The right wing of a hand-launched aircraft has a thin plastic skin that wrinkles unless something supports it from inside. Design that support. Measure x outward from the root rib, y from the leading edge and z from the flat underside.

- Outer section: chord 160 mm, 18.2 high at y 44. The skin is 0.5 mm thick and bonded on.
- The tip rib starts at x 708.
- A 14 mm spar tube runs through at y 46, z 9. The servo's cable runs beside it at y 57.5, z 9.
- A servo frame fills x 348 to 392 from y 55 aft.
- Outboard of it, a 3 mm rear spar starts at y 111, with the aileron behind.
- A hinge rib 3 mm thick stands at x 550, from y 91 aft.
- Inboard of the frame, a closing strip starts at y 150.
- Air load at 4 g is about 0.5 kPa. Every gram counts.
- 200 a year.

Half a kilopascal is a light load spread over a large area, so foam suits it: it backs the skin everywhere for very little mass. The section is constant along the span. One profile cut therefore makes the whole 708 mm length, and a router then opens the pockets.

The outside is 0.55 mm smaller than the wing, for skin and adhesive. A 14.2 mm bore takes the spar, with about 1.4 mm of foam left above and below. A 4.5 mm duct carries the cable.

Three long voids, 20 by 9, 26 by 10 and 14 by 7 mm, take some 490 mm² out of the section. About 4 mm stays between the first void and the spar, and between the last and the rear spar.

The routed pocket for the servo frame has 3 mm corners. Outboard of it the foam stops at y 111, and a 3 mm slot receives the hinge rib.

The part in CadQuery (millimetres):

```python
"""Right wing core.

Here x starts at the aircraft's middle, and the finished piece runs outward along -x:
the root rib's outer face, x 0 in the brief, lies at x -52. y and z are as in the brief.
"""

from math import cos, radians, sin
import cadquery as cq

SPAN = 1600
GLUE = 0.05
GAP = 0.2
CHORD = 160
SKIN_T, BEND_FLAT = 0.5, 0.6
WING_ARCS = [(100, 6), (12, 19), (2.2, 105), (20, 22), (50, 16), (110, 12), (365, 13)]  # radius and angle, from the underside round the nose
ROOT_X = 42
RIB_T = 10
SPAR = (46, 9)
SPAR_D = 14
WING_DUCT = (57.5, 9)
CORE_END, CORE_CELLS = 150, [(25, 8.2, 20, 9), (77, 8, 26, 10), (100, 6.8, 14, 7)]  # y, z, length and height of each void
AILERON_X = (430, 760)
REAR_SPAR_Y = 111
HINGE_RIB_X, HINGE_RIB_T, HINGE_RIB_Y = 602, 3, 91
SERVO_FRAME_X, SERVO_FRAME_Y, ROUTER_R = (400, 444), 55, 3
CORE_INSET = SKIN_T + GLUE


def wing_arcs(inset=0):
    """Start, middle and end of each arc of the section, inset from the outside."""
    arcs, point, heading, nose = [], cq.Vector(0, 0), 0, 0
    outward = lambda angle: cq.Vector(-sin(radians(angle)), -cos(radians(angle)))
    for radius, angle in WING_ARCS:
        centre = point - outward(heading) * radius
        arcs.append([centre + outward(heading + angle * share) * (radius - inset) for share in (0, 0.5, 1)])
        if heading < 90 < heading + angle:
            nose = centre.x - radius
        heading += angle
        point = centre + outward(heading) * radius + outward(heading + 90) * BEND_FLAT
    return [[p - cq.Vector(nose, 0) for p in arc] for arc in arcs]


def wing_back(y, inset=0):
    """A point of the straight run from the last arc to the trailing edge."""
    start, fall = wing_arcs(inset)[-1][-1], radians(sum(angle for _, angle in WING_ARCS) - 180)
    return start + cq.Vector(cos(fall), -sin(fall)) * ((y - start.x) / cos(fall))


def wing_section(x, inset, end=CHORD - 5):
    """The section at x, inset from the outside."""
    section = cq.Workplane("YZ", origin=(x, 0, 0)).moveTo(end, inset)
    for start, middle, stop in wing_arcs(inset):
        section = section.lineTo(start.x, start.y).threePointArc((middle.x, middle.y), (stop.x, stop.y))
    back = wing_back(end, inset)
    return section.lineTo(back.x, back.y).close()


def core_section():
    section = wing_section(-(ROOT_X + RIB_T), CORE_INSET, CORE_END)
    for place, d in ((SPAR, SPAR_D + GAP), (WING_DUCT, 4.5)):
        section = section.pushPoints([place]).circle(d / 2)
    for y, z, length, height in CORE_CELLS:
        section = section.pushPoints([(y, z)]).slot2D(length, height)
    return section


def wing_core():
    servo_x = -sum(SERVO_FRAME_X) / 2
    servo_bay = (
        cq.Workplane("XY", origin=(servo_x, SERVO_FRAME_Y, 0))
        .box(SERVO_FRAME_X[1] - SERVO_FRAME_X[0], CHORD, 20, centered=(True, False, False))
        .edges("|Z")
        .fillet(ROUTER_R)
    )
    aileron_bay = cq.Workplane("XY", origin=(servo_x - SPAN / 2, REAR_SPAR_Y, 0)).box(
        SPAN / 2, CHORD, 20, centered=False
    )
    hinge_slot = (
        cq.Workplane("XY", origin=(-HINGE_RIB_X, HINGE_RIB_Y + 15, 0))
        .slot2D(30 + HINGE_RIB_T, HINGE_RIB_T, 90)
        .extrude(20)
    )
    return (
        core_section()
        .extrude(-(AILERON_X[1] - ROOT_X - RIB_T))
        .cut(servo_bay)
        .cut(aileron_bay)
        .cut(hinge_slot)
    )


result = wing_core()
```
